A robot's base is a box hung from the ceiling: top plate, front wall and rear wall. A push of 100 N at the tool, up to 865 mm below the ceiling, racks it. Close both sides.

Datum: middle of the box, 412 mm below the ceiling; y rearward, z up. Each side offers M5 threads in one plane: y -62, 0 and 62 at z 402 in the top plate, whose threaded face ends at z 407.5; y 93 at z 45, 170 and 295 in the rear wall; y -93 at z 45 and 185 in the front wall. A plastic cover lies 6.9 mm outside that plane. Its two fixing eyes cross the plane at y -93 to -77 and 77 to 93, z 384 to 394; they come in from the side 12 mm lower, then rise. On the right a motor pokes through it, y -99 to -39, z 216 to 356, with its mounting plate up to z 362 and y -34. Fitters must get at belts and a ball nut inside. One part for both sides would be welcome. Dry; 800 a year.

The plate works in shear, so thin flat steel does it. Its thickness comes from the cover: 3 mm plus a 2.75 mm button head leaves 1.15 mm of the 6.9.

The push makes 100 x 0.865 = 86 N m, or 43 N m a side. If the top row took all of it, the outer screws, 124 mm apart, would see 350 N each, which is little for M5. Stiffness is the point.

A notch from z 210 to 368, open to the front as far as y -29, clears the motor and its mount. The left side does not need it, but a flat plate fits both sides, so one part serves. Above z 368 the plate keeps between y -72 and 72, which leaves 5 mm to the cover's eyes.

Two triangular windows leave a diagonal about 24 mm wide between them, which keeps the plate stiff in shear; a third, nearly square one sits higher. Hands reach the belts and nut through them. Laser-cut S235, zinc-plated.

The model, in FreeCAD:

```python
"""Side plate. The lift motor stands in its notch; belts and ball nut are reached through its windows.

Drawn flat: x here is the box's y, y here is the box's z, and the thickness runs along z.
"""

import math
import FreeCAD as App
import Part
from FreeCAD import Vector

LEDGE_TOP = 407.5
SIDE_T, SIDE_Y, SIDE_LOW, SIDE_TOP_Y, SIDE_TOP_Z, MOTOR_NOTCH = 3, 100, 35, (-62, 0, 62), 402, (-29, 210, 368)
WALL_LUG_Y = 93
WALL_LUG_Z = {"rear": (45, 170, 295), "front": (45, 185)}
SIDE_WINDOWS = [[(-72, 62), (-72, 172), (52, 62)], [(72, 78), (72, 178), (-44, 178)], [(-2, 206), (72, 206), (72, 284), (-2, 284)]]


def outline(corners, radius):
    """A polygon; a corner's third number is its own radius."""
    points = [Vector(c[0], c[1], 0) for c in corners]
    arcs = []
    for i, (x, y, *own) in enumerate(corners):
        r = own[0] if own else radius
        corner = points[i]
        back = (points[i - 1] - corner).normalize()
        ahead = (points[(i + 1) % len(points)] - corner).normalize()
        half = back.getAngle(ahead) / 2
        inward = (back + ahead).normalize()
        length = r / math.tan(half)
        arcs.append((corner + back * length, corner + inward * (r / math.sin(half) - r), corner + ahead * length))
    edges = []
    for i, (start, middle, end) in enumerate(arcs):
        edges.append(Part.Arc(start, middle, end).toShape())
        edges.append(Part.LineSegment(end, arcs[(i + 1) % len(arcs)][0]).toShape())
    return Part.Face(Part.Wire(edges))


def slab(sketch, z0, z1):
    """Extrudes a sketch from z0 to z1."""
    return sketch.translated(Vector(0, 0, z0)).extrude(Vector(0, 0, z1 - z0))


CLEARANCE = {2.5: 2.9, 3: 3.4, 4: 4.5, 5: 5.5, 6: 6.6, 8: 9}


def lug_screws(which):
    return [(WALL_LUG_Y, z) for z in WALL_LUG_Z[which]]


LEDGE_SCREWS = [(y, SIDE_TOP_Z) for y in SIDE_TOP_Y]
SIDE_SCREWS = LEDGE_SCREWS + lug_screws("rear") + [(-y, z) for y, z in lug_screws("front")]

(edge, low, high), reach, top = MOTOR_NOTCH, SIDE_TOP_Y[-1] + 10, LEDGE_TOP - 0.5
plate = slab(outline([(-SIDE_Y, SIDE_LOW), (SIDE_Y, SIDE_LOW), (SIDE_Y, WALL_LUG_Z["rear"][-1] + 15), (reach, high - 10, 20), (reach, top),
                      (-reach, top), (-reach, high), (edge, high, 10), (edge, low, 10), (-SIDE_Y, low)], 4), 0, SIDE_T)
windows = [slab(outline(corners, 8), -1, SIDE_T + 1) for corners in SIDE_WINDOWS]
holes = [Part.makeCylinder(CLEARANCE[5] / 2, SIDE_T + 2, Vector(x, y, -1)) for x, y in SIDE_SCREWS]

result = plate.cut(windows + holes)
Part.show(result)
```
